The steel frame of a tuner's transformer has to be tied to the circuit board's ground. This small part makes the link, at one of the transformer's mounting screws.

Measure from the screw's axis and the top of the transformer's foot. The foot is 1.2 mm thick, stands on the board, and reaches 7 mm to the right. The board is 1.6 mm thick and has a plated 1.9 mm hole 12 mm to the right, for soldering from below. The screw is 3 mm, with a head 5.7 mm across. The transformer's core rises as a wall 5.5 mm in front of the axis.

There is no load but the screw's clamping, and tightening it mustn't twist the solder joint or tilt the part. Dry indoor air; 30,000 a year.

The part must take solder and stand up to a screw head, so it is 0.5 mm steel, tinned, and stamped in a progressive die.

A flat 9 mm wide lies on the foot, with a 3.4 mm hole for the screw. That covers the whole head and leaves 1 mm to the core. The flat runs right, past the foot's edge, and bends down in a leg that stands on the board 1.2 mm lower. The leg keeps the full 9 mm width, so its shoulders carry it on either side of the pin and the plate can't tilt as the screw pulls down.

From the leg's middle a pin 1.6 × 0.5 mm goes through the board. Its diagonal is 1.7 mm, so it drops into the 1.9 mm hole and stops the plate from turning with the screw. At 3 mm long it stands out 1.4 mm for the solder.

CAD program (FreeCAD, mm):

```python
"""Ground plate. About its screw, on the transformer's foot."""

import FreeCAD as App
import Part
from FreeCAD import Vector

M3_CLEAR = 3.4
TIN, TIN_PIN, TIN_PIN_L = 0.5, 1.6, 3  # thickness of the tinned steel; width and length of the solder pin
EAR_T = 1.2
GROUND_ARM, GROUND_W = 12, 9


def edge_at(shape, point):
    return min(shape.Edges, key=lambda e: e.CenterOfMass.distanceToPoint(point))


end = GROUND_ARM + TIN / 2
profile = Part.makePolygon(
    [
        Vector(x, -GROUND_W / 2, z)
        for x, z in [
            (end, -EAR_T),
            (end, TIN),
            (-GROUND_W / 2, TIN),
            (-GROUND_W / 2, 0),
            (end - TIN, 0),
            (end - TIN, -EAR_T),
            (end, -EAR_T),
        ]
    ]
)
plate = Part.Face(profile).extrude(Vector(0, GROUND_W, 0))

# bent at an inside radius of one thickness
plate = plate.makeFillet(2 * TIN, [edge_at(plate, Vector(end, 0, TIN))])
plate = plate.makeFillet(TIN, [edge_at(plate, Vector(end - TIN, 0, 0))])

plate = plate.cut(Part.makeCylinder(M3_CLEAR / 2, 3 * TIN, Vector(0, 0, -TIN)))

pin = Part.makeBox(
    TIN, TIN_PIN, TIN_PIN_L, Vector(end - TIN, -TIN_PIN / 2, -EAR_T - TIN_PIN_L)
)

result = plate.fuse(pin).removeSplitter()
Part.show(result)
```
